A steel cap closes the unused hub opening in the roof of an outdoor cabinet, and this part seals it. It is packed with the cabinet and may lie for years before use, then stays in sun and rain.

From the opening's centre: the hole in the roof is 68 mm across. Its edge is a seat raised by 3.5 mm, 76 mm across at the top and 83 mm at the foot. Four threaded collars, 7.5 mm across, stand 1.7 mm high on a 76.2 mm square. The cap's rim is a 90 mm square, 1.2 mm wide, and presses on the flat roof outside the seat and collars. A central clamp draws it down by hand force, through the opening. The installer places the seal by feel, so it must find its own position. We need 6,000 a year.

The seal has to lie under a thin square rim and follow a small step in the roof. Flat EPDM sheet does this, and it stands sun, ozone and rain. A steel-rule die cuts it, so no mould is needed.

The sheet is 1.5 mm thick. It gives under the narrow rim, and it is supple enough to bend over the 3.5 mm seat. The outline is 100 mm square. That leaves 5 mm outside the cap's rim on every side, so a slightly shifted cap still lands on rubber.

The middle is cut out to 68 mm, like the roof, for the clamp. Four 7.5 mm holes fit over the threaded collars and locate the gasket by themselves. Their outer edges lie 41.85 mm from the centre lines and the rim starts at 43.8 mm, so the sealing line crosses no hole.

The model, in build123d:

```python
"""Closure gasket."""

import math
from build123d import *

UP = (0, 0, 1)
DOWN = (0, 0, -1)
BASED = (Align.CENTER, Align.CENTER, Align.MIN)
SIDES = (-1, 1)
CUT = Mode.SUBTRACT
SHEET = 1.5
HUB_HOLE = 68
HUB_PITCH = 76.2
HUB_SCREWS = [(s * HUB_PITCH / 2, t * HUB_PITCH / 2) for s in SIDES for t in SIDES]
HUB_THREAD = 6
GASKET_W = 100
GASKET_T = 1.5


def tan(angle):
    return math.tan(math.radians(angle))


def facing(origin, way, x_dir=None):
    return Plane(origin=origin, z_dir=way, x_dir=x_dir or ((0, 1, 0) if way[0] else (1, 0, 0)))


def outline(points):
    """A flat face through (x, y) or (x, y, corner radius)."""
    points = [tuple(p) for p in points]
    if sum(a[0] * b[1] - a[1] * b[0] for a, b in zip(points, points[1:] + points[:1])) < 0:
        points.reverse()
    with BuildSketch() as face:
        Polygon(*[p[:2] for p in points], align=None)
        for x, y, radius in (p for p in points if len(p) > 2 and p[2]):
            fillet(face.vertices().sort_by_distance((x, y, 0))[0], radius)
    return face.sketch


def oblong(x0, x1, y0, y1, r=0):
    return outline([(x0, y0, r), (x1, y0, r), (x1, y1, r), (x0, y1, r)])


def along_z(face, z0, z1, mode=Mode.ADD, draft=0):
    """Extrudes a face drawn in (x, y); with draft it narrows from z0 to z1."""
    face, way = Pos(0, 0, z0) * face.face(), UP if z1 > z0 else DOWN
    prism = extrude(face if face.normal_at().dot(Vector(way)) > 0 else -face, amount=abs(z1 - z0), mode=Mode.PRIVATE).solid()
    if draft:
        prism = prism.draft(prism.faces().sort_by(Axis.Z)[1:-1], facing((0, 0, z0), way), draft)
    add(prism, mode=mode)


def block(x0, x1, y0, y1, z0, z1, mode=Mode.ADD, draft=0, r=0):
    along_z(oblong(x0, x1, y0, y1, r), z0, z1, mode, draft)


def rounds(places, way, d, length, mode=Mode.ADD, end_d=None):
    """Cylinders, or cones to end_d, from each place along a way."""
    with Locations(*[facing(p, way).location for p in places]):
        if end_d is None:
            Cylinder(d / 2, length, align=BASED, mode=mode)
        else:
            Cone(d / 2, end_d / 2, length, align=BASED, mode=mode)


def pegs(places, d, z0, z1, mode=Mode.ADD, draft=0):
    end_d = d - 2 * abs(z1 - z0) * tan(draft) if draft else None
    rounds([(x, y, z0) for x, y in places], (0, 0, 1 if z1 > z0 else -1), d, abs(z1 - z0), mode, end_d)


def holes(places, d, z0, z1, draft=0):
    pegs(places, d, z0, z1, CUT, draft)


with BuildPart() as gasket:
    block(-GASKET_W / 2, GASKET_W / 2, -GASKET_W / 2, GASKET_W / 2, 0, GASKET_T, r=1)
    holes([(0, 0)], HUB_HOLE, 0, GASKET_T)
    holes(HUB_SCREWS, HUB_THREAD + SHEET, 0, GASKET_T)  # for the hood's collars

result = gasket.part
```
